A lift hangs under a vacuum chamber: a level head plate, and an upright column joined to its rear. The lift pushes a stage in front of the column, which tries to bend that corner open. One of these parts stiffens it on each side.

Datum: y from the stage's axis toward the column, z from the head's underside.
- Head: z = 0 to 20, y = -90 to 155. Column: y = 130 to 155, downward from z = 2, as it is let into the head. Their side faces are flush.
- M6 threads 17 deep in those faces: (-40, 10), (40, 10), (142.5, -60), (142.5, -200).
- The chamber's floor begins at z = 20; don't touch it.
- At y = 0 hoses leave sideways, up to z = -125.
- Load: 1400 N on the stage's axis, 4200 N for a moment if it jams. Head and column are also screwed together directly.
- Twenty a year.

The lever from axis to column is 142.5, so the corner sees 200 N m, or 100 N m on each side, and three times that in a jam. A flat gusset takes this in its own plane, where it is stiffest. I cut it by laser from 10 thick 6061 and drill the holes.

- At the upper column screw the gusset is 168 deep. The stress there is 100,000 × 6 / (10 × 168²) = 2 MPa, and 6 in a jam. Depth is for stiffness.
- The front edge slopes from (-60, -6) to (126, -220). At y = 0 it ends at z = -75, so the hoses pass 50 below it.
- The top edge stops at z = 19, 1 short of the chamber's floor.
- The weak spot is the pair of screws in the head, 80 apart. They see 1.25 kN each, but 3.7 in a jam. M6 friction can't be relied on for that, so the direct joint must share it.

The model, in build123d:

```python
"""Lift cheek. x is the brief's y, and y is its z, with y = 0 at the head's underside."""

from build123d import *

X = Vector(1, 0, 0)
Z = Vector(0, 0, 1)
CUT = Mode.SUBTRACT
CLEAR = {3: 3.4, 4: 4.5, 5: 5.5, 6: 6.6, 8: 9, 10: 11}
CHAMBER_Z = 1010
COLUMN_Y = 130
COLUMN_T = 25
LIFT_HEAD_T = 20
COLUMN_TOP, COLUMN_MID = CHAMBER_Z - LIFT_HEAD_T, COLUMN_Y + COLUMN_T / 2
CHEEK_T, CHEEK_SCREWS = 10, [(-40, 1000), (40, 1000), (COLUMN_MID, 930), (COLUMN_MID, 790)]  # the brief's y, and the height above the machine's floor


def at(point, up=Z, along=None):
    """A place with its z toward up and its x toward along."""
    up = Vector(up).normalized()
    along = Vector(along) if along is not None else X if abs(up.Z) > 0.999 else Z.cross(up)
    return Plane(origin=point, x_dir=along, z_dir=up).location


def rods(d, starts, way, length, mode=Mode.ADD):
    with Locations(*[at(p, way) for p in starts]):
        Cylinder(d / 2, length, align=(Align.CENTER, Align.CENTER, Align.MIN), mode=mode)


def drill(d, mouths, way, depth):
    rods(d, mouths, way, depth, CUT)


def outline(points, plane=Plane.XY, radius=0):
    with BuildSketch(plane, mode=Mode.PRIVATE) as sketch:
        with BuildLine():
            Polyline(*points, close=True)
        make_face()
        if radius:
            fillet(sketch.vertices(), radius)
    return sketch.sketch


def prism(points, plane, length, radius=0, mode=Mode.ADD):
    extrude(outline(points, plane, radius), amount=length, dir=plane.z_dir, mode=mode)


back = COLUMN_Y + COLUMN_T
with BuildPart() as cheek:
    prism([(-60, LIFT_HEAD_T - 1), (-60, -6), (COLUMN_Y - 4, -220), (back, -220), (back, LIFT_HEAD_T - 1)], Plane.XY, CHEEK_T, 5)
    drill(CLEAR[6], [(y, z - COLUMN_TOP) for y, z in CHEEK_SCREWS], Z, CHEEK_T)

result = cheek.part
```
